Under the front of a sorting robot's arm a belt turns the tool shaft, in reach of hands and goods, and it needs an enclosure. Take the shaft's axis and the arm's flat underside as datum. The large pulley has a radius of 44.4 mm, and its screws reach 36.2 mm down. The small one is 126.4 mm behind, with a radius of 14.2 mm, and reaches 36 mm down. Screw heads beside it stand up to 30 mm off the centreline, just below the underside. Three M3 threads lie within the belt's loop, at 70 mm behind on the centreline and 54 mm behind, 16 to each side. The tool flange, 40 mm across, rises to 44 mm below the underside. The enclosure must come off for belt work with that flange left on. It is a dry hall, and the volume is 600 a year.

The shape follows the belt: a drum round the large pulley, and a tail that narrows toward the small one and ends 149 mm behind the shaft. It is moulded in PC-ABS with a 2.5 mm wall, which takes knocks and needs no painting.

The drum is 103 mm across at the top and 101 at the bottom. That taper lets it leave the mould, and still gives the large pulley more than 3 mm of air. Inside it is 37.5 mm deep, 1.3 mm more than the pulley's screws need. With its floor and a 2 mm lip round the shaft's opening it ends 42 mm down, clear of the tool flange.

That opening is 43 mm, so the guard drops off over the 40 mm flange, which stays on.

The three screws sit in wells that rise through the belt's loop to the underside. Their heads clamp 2.5 mm of plastic directly against the arm, so short M3 screws do and the shell isn't bent.

The part in build123d (millimetres):

```python
"""Belt guard. The shaft's axis is at x = 240 and the arm's underside at z = 374; x points to the arm's front, and z up."""

import functools
import math
from typing import NamedTuple
from build123d import *

CLEARANCE = {3: 3.4, 4: 4.5, 5: 5.5, 6: 6.6, 12: 13.5}


class Holes(NamedTuple):
    """Like holes of size d that enter at height face and end at height end."""
    spots: list
    d: float
    face: float
    end: float


def pairs(*spots):
    """Each spot and its mirror image."""
    return [(x, way * y) for x, y in spots for way in (1, -1)]


OUTER_LENGTH = 240
KEEL_Z = 374
THIN_WALL = 2.5
GUARD = [(125, 0, 34), (OUTER_LENGTH, 0, 48.5)]  # its tail
GUARD_FOOT = [(120, 0, 26), (OUTER_LENGTH, 0, 47.5)]
DRUM_D, DRUM_FOOT = 103, 101
GUARD_Z, GUARD_LIP_D, GUARD_LIP_H = 334, 52, 2
GUARD_HOLE = 43  # the tool flange passes through it
FLOOR_Z = 381
GUARD_TAPS = Holes([(170, 0), *pairs((186, 16))], 3, KEEL_Z, FLOOR_Z)
GUARD_WELL = 7.5


def band(circles, inset=0.0):
    """Arcs, anticlockwise round the circles and their mirror images, that tangents join: start, middle, end and radius of each."""
    ring = [(x, -y, r - inset) for x, y, r in circles] + [(x, y, r - inset) for x, y, r in reversed(circles)]
    ring = [c for c, after in zip(ring, ring[1:] + ring[:1]) if c != after]
    normals = [math.atan2(b[1] - a[1], b[0] - a[0]) - math.acos((a[2] - b[2]) / math.dist(a[:2], b[:2])) for a, b in zip(ring, ring[1:] + ring[:1])]
    arcs = []
    for (x, y, r), first, last in zip(ring, normals[-1:] + normals, normals):
        turn = (last - first) % math.tau
        arcs.append((*[(x + r * math.cos(first + turn * k), y + r * math.sin(first + turn * k)) for k in (0, 0.5, 1)], r))
    return arcs


def plan(circles, z=0.0, inset=0.0):
    """The face inside such a band, at height z."""
    arcs, edges = band(circles, inset), []
    for arc, after in zip(arcs, arcs[1:] + arcs[:1]):
        edges += [Edge.make_three_point_arc(*[(*p, z) for p in arc[:3]]), Edge.make_line((*arc[2], z), (*after[0], z))]
    return Face(Wire(edges))


def posts(spots, d, z0, z1, d1=None, mode=Mode.ADD):
    """Upright cylinders, or cones from d at z0 to d1 at z1, at the (x, y) spots."""
    with Locations(*[(x, y, (z0 + z1) / 2) for x, y in spots]):
        if d1 is None:
            Cylinder(d / 2, abs(z1 - z0), mode=mode)
        else:
            Cone(d / 2, d1 / 2, z1 - z0, mode=mode)


def bores(spots, d, z0, z1, d1=None):
    posts(spots, d, z0, z1, d1, Mode.SUBTRACT)


def rim_at(part, z):
    return part.edges().filter_by(lambda e: abs(e.bounding_box().min.Z - z) < 0.01 and abs(e.bounding_box().max.Z - z) < 0.01)


@functools.cache
def guard_body(wall=0.0):
    """A drum round the large pulley, and a tail along its belt."""
    nose, floor, rim = [(OUTER_LENGTH, 0)], GUARD_Z + wall, KEEL_Z + bool(wall)
    with BuildPart() as drum:
        posts(nose, DRUM_FOOT - 2 * wall, floor, rim, DRUM_D - 2 * wall)
        fillet(rim_at(drum, floor), 7 - wall)
    with BuildPart() as body:
        loft([plan(GUARD_FOOT, floor, wall), plan(GUARD, rim, wall)], ruled=True)
        fillet(rim_at(body, floor), 7 - wall)
        add(drum.part)
        if not wall:
            posts(nose, GUARD_LIP_D - 2, GUARD_Z - GUARD_LIP_H, GUARD_Z, GUARD_LIP_D)
        bores(GUARD_TAPS.spots, GUARD_WELL + 1.4 + 1.6 * wall, GUARD_Z - 1, KEEL_Z + (2 if wall else -THIN_WALL), GUARD_WELL + 1.6 * wall)
    return body.part


@functools.cache
def guard_openings():
    with BuildPart() as openings:
        posts([(OUTER_LENGTH, 0)], GUARD_HOLE + 0.4, GUARD_Z - GUARD_LIP_H - 1, GUARD_Z + THIN_WALL + 1, GUARD_HOLE)
        posts(GUARD_TAPS.spots, CLEARANCE[3], KEEL_Z - THIN_WALL - 1, KEEL_Z)
    return openings.part


with BuildPart() as guard:
    add(guard_body())
    add(guard_body(THIN_WALL), mode=Mode.SUBTRACT)
    add(guard_openings(), mode=Mode.SUBTRACT)

result = guard.part
```
